Design the needle that meters exhaust air in the one-way throttle of an indexing table. The user turns it by hand to set how fast the table swings, then locks it with a nut.

Heights are from the top face of the valve block:
- Seat: the edge of a 2.5 mm hole, 10.95 mm down; the hole goes on to 14 mm down.
- A 5 mm air way enters above the seat, between 6 and 11 mm down, and must not be blocked.
- Guide: a 6.2 mm bore from 6 mm below the face to a shoulder 2.5 mm above it, then an M5 x 0.5 thread up to 9.5 mm.
- On top: a locknut 2.5 mm thick, and a knob with a blind M5 x 0.5 thread 4.8 mm deep, its underside at 14.5 mm when the needle is shut.

It opens 3 mm from shut, finely graded, and the shoulder ends the travel. Filtered, dry air at up to 8 bar must not escape along the stem. Yearly need: 300.

Fine control comes from a slim taper on a fine thread. The taper grows from 2.1 to 2.9 mm over 5 mm, so one turn of 0.5 mm changes the diameter at the seat by 0.08 mm. The first turn opens 0.785 x (2.5² − 2.42²) = 0.3 mm², and the whole travel takes six turns.

The needle is turned from brass bar in one piece, 32 mm long. Above the taper the shank stays at 2.9 mm, which leaves the air way open. The collar is 6.1 mm across and 5.5 long. When shut, it ends level with the guide's lower end, so it never stands in the air way; fully open, its top meets the shoulder.

A groove in the collar, 4.6 mm across and 1.3 wide, takes an O-ring of 1 mm cord. In the 6.2 mm bore it has 0.8 mm, a squeeze of 20%.

The M5 stem is 19 mm long, with a relief at its foot where the thread runs out. It passes guide and locknut and enters the knob by 4 mm.

The model, in CadQuery:

```python
"""Throttle needle, drawn half open. z = 0 is the valve block's top face; shut, the needle stands 1.5 lower."""

from math import radians, tan
import cadquery as cq

POINT = tan(radians(31))  # slope of a drill's point

SEAT_D = 2.5
VALVE_DEEP = 9
GLAND_THREAD = 10
GLAND_HEX = 2.5
GLAND_BORE = 6.2
SEAT_Z = -VALVE_DEEP - (GLAND_THREAD - 1 - SEAT_D) / 2 * POINT
STEM_D = 5
LIFT = 1.5
STEM_TOP = 20
STEM_SEAL = -1.7
COLLAR_TOP = GLAND_HEX - LIFT
COLLAR_D = GLAND_BORE - 0.1

# Section (d, z), from the needle's tip upward
NEEDLE_OUT = [
    (0, SEAT_Z + LIFT - 2.5),
    (SEAT_D - 0.4, SEAT_Z + LIFT - 2.5),
    (SEAT_D + 0.4, SEAT_Z + LIFT + 2.5),
    (SEAT_D + 0.4, -4.5),
    (COLLAR_D, -4.5),
    # seal groove
    (COLLAR_D, STEM_SEAL - 0.65),
    (GLAND_BORE - 1.6, STEM_SEAL - 0.65),
    (GLAND_BORE - 1.6, STEM_SEAL + 0.65),
    (COLLAR_D, STEM_SEAL + 0.65),
    # collar's chamfered top
    (COLLAR_D, COLLAR_TOP - 0.15),
    (COLLAR_D - 2 * 0.15, COLLAR_TOP),
    # groove at the foot of the stem
    (STEM_D - 0.8, COLLAR_TOP),
    (STEM_D - 0.8, COLLAR_TOP + 1.3),
    (STEM_D, COLLAR_TOP + 1.3),
    # stem's chamfered top
    (STEM_D, STEM_TOP - 0.4),
    (STEM_D - 2 * 0.4, STEM_TOP),
    (0, STEM_TOP),
]

result = (
    cq.Workplane("XZ")
    .polyline([(d / 2, z) for d, z in NEEDLE_OUT])
    .close()
    .revolve(360, (0, 0), (0, 1))
)
```
